We need 200 of these a year, two for each gas abatement cabinet. The rail is the lowest long member of the cabinet's frame, at front and rear. Take the datum at its mid-length, on the base pan that supports it all along.

- Mild steel posts, 25 mm square, stand on its ends, flush with x = ±406.5. If the unit's full 100 kg stood on the four posts, each would bring 245 N.
- Two bearers butt against its inner face.
- A cabinet panel lies on its outer face, held by M4 screws 10 mm above the pan at x = ±131.3 and ±394. It comes off for service.
- A sheet floor lies on top, 25 mm above the pan, held by M4 screws at x = 0 and ±350, 12.5 mm in from the outer face.

Both sheets must lie flat. The cabinet stands indoors and dry.

The pan supports this rail along its whole length, so a post's 245 N goes straight down and doesn't bend it. Light tube will do: 25 mm square S235 with a 1.5 mm wall, sawn to 813 mm, welded into the frame and powder coated. At 25 mm it matches the posts and brings the floor to its height.

The screws decide the rest. A 1.5 mm wall holds only two M4 threads (1.5 / 0.7), too few for a panel that comes off for service. I fit rivet nuts, in 6 mm holes countersunk to 7 mm, so that their heads lie flush and the sheets lie flat.

Four holes are in the outer wall and three in the top. The outer row lies 2.5 mm below the tube's centre line, to meet the panel's screws 10 mm above the pan. Both rows are symmetrical about mid-length, so the same rail, turned round, serves front and rear.

CAD program (build123d, mm):

```python
"""Bottom rail, along x, with its outer face to -y. The origin is at mid-length on the tube's centre line, 12.5 mm above the pan."""

from build123d import *

M4 = (4, 0.7)
M6 = (6, 1)
RIVET_NUT = {M4: (6, 7, 8, 4.5), M6: (9, 10, 12, 6.5)}  # hole, countersunk head, length when set, threaded length
LENGTH, HEIGHT = 813, 356
DEPTH = 457
TUBE, TUBE_WALL, BEARER_WALL, TUBE_R, SADDLE_BOLT_Y = 25, 1.5, 3, 3.5, 30
PAN_T = 2.5
END_X = LENGTH / 2
RAIL_X = END_X - TUBE / 2
LOW_Z, MID_Z, HIGH_Z = TUBE / 2, HEIGHT / 2, HEIGHT - TUBE / 2
SILL_Z = PAN_T + TUBE / 2
POST_Z = (SILL_Z + HIGH_Z) / 2
SIDE_SCREW_X = [RAIL_X * k / 3 for k in (-3, -1, 1, 3)]
TOP_SCREW_X = [RAIL_X * k / 2 for k in range(-2, 3)]
END_SCREW_Y = [-170, 0, 170]
FLOOR_UNDER = PAN_T + TUBE
FLOOR_SCREW_X = [-350, 0, 350]
CROSS_LONG = DEPTH - 2 * TUBE
MEMBERS = {  # length, wall, thread of its rivet nuts, their places (x, z) in the -y wall and (x, y) in the top wall
    "Bottom rail": (LENGTH, TUBE_WALL, M4, [(x, LOW_Z - SILL_Z) for x in SIDE_SCREW_X], [(x, 0) for x in FLOOR_SCREW_X]),
    "Bottom cross rail": (CROSS_LONG, TUBE_WALL, M4, [(x, 0) for x in END_SCREW_Y], []),
    "Post": (HEIGHT - TUBE - FLOOR_UNDER, TUBE_WALL, M4, [(MID_Z - POST_Z, 0)], [(MID_Z - POST_Z, 0)]),
    "Top rail": (LENGTH, TUBE_WALL, M4, [(x, 0) for x in SIDE_SCREW_X], [(x, 0) for x in TOP_SCREW_X]),
    "Top cross rail": (CROSS_LONG, TUBE_WALL, M4, [(x, 0) for x in END_SCREW_Y], [(0, 0)]),
    "Bearer": (CROSS_LONG, BEARER_WALL, M6, [], [(side * SADDLE_BOLT_Y, 0) for side in (-1, 1)]),
}
X, Y, Z = Vector(1, 0, 0), Vector(0, 1, 0), Vector(0, 0, 1)
CUT = Mode.SUBTRACT


def at(origin, z_dir=Z, x_dir=None):
    """The place whose own z points along z_dir; unless x_dir says otherwise, its own y is upright."""
    level = Z.cross(z_dir)
    return Plane(origin, x_dir or (level if level.length > 1e-6 else X), z_dir).location


def nut_seats(side, top):
    """Where the rivet nuts of a frame member sit."""
    return [at((x, -TUBE / 2, z), -Y) for x, z in side] + [at((x, y, TUBE / 2)) for x, y in top]


def frame_tube(long, wall, size, side, top):
    """Square tube along x, drilled and countersunk for rivet nuts in its -y wall and its top wall."""
    hole, head = RIVET_NUT[size][:2]
    with BuildPart() as tube:
        with BuildSketch(Plane.YZ):
            RectangleRounded(TUBE, TUBE, TUBE_R)
            RectangleRounded(TUBE - 2 * wall, TUBE - 2 * wall, TUBE_R - wall, mode=CUT)
        extrude(amount=long / 2, both=True)
        with Locations(*nut_seats(side, top)):
            CounterSinkHole(hole / 2, head / 2, wall + 1, 90)
    return tube.part


result = frame_tube(*MEMBERS['Bottom rail'])
```
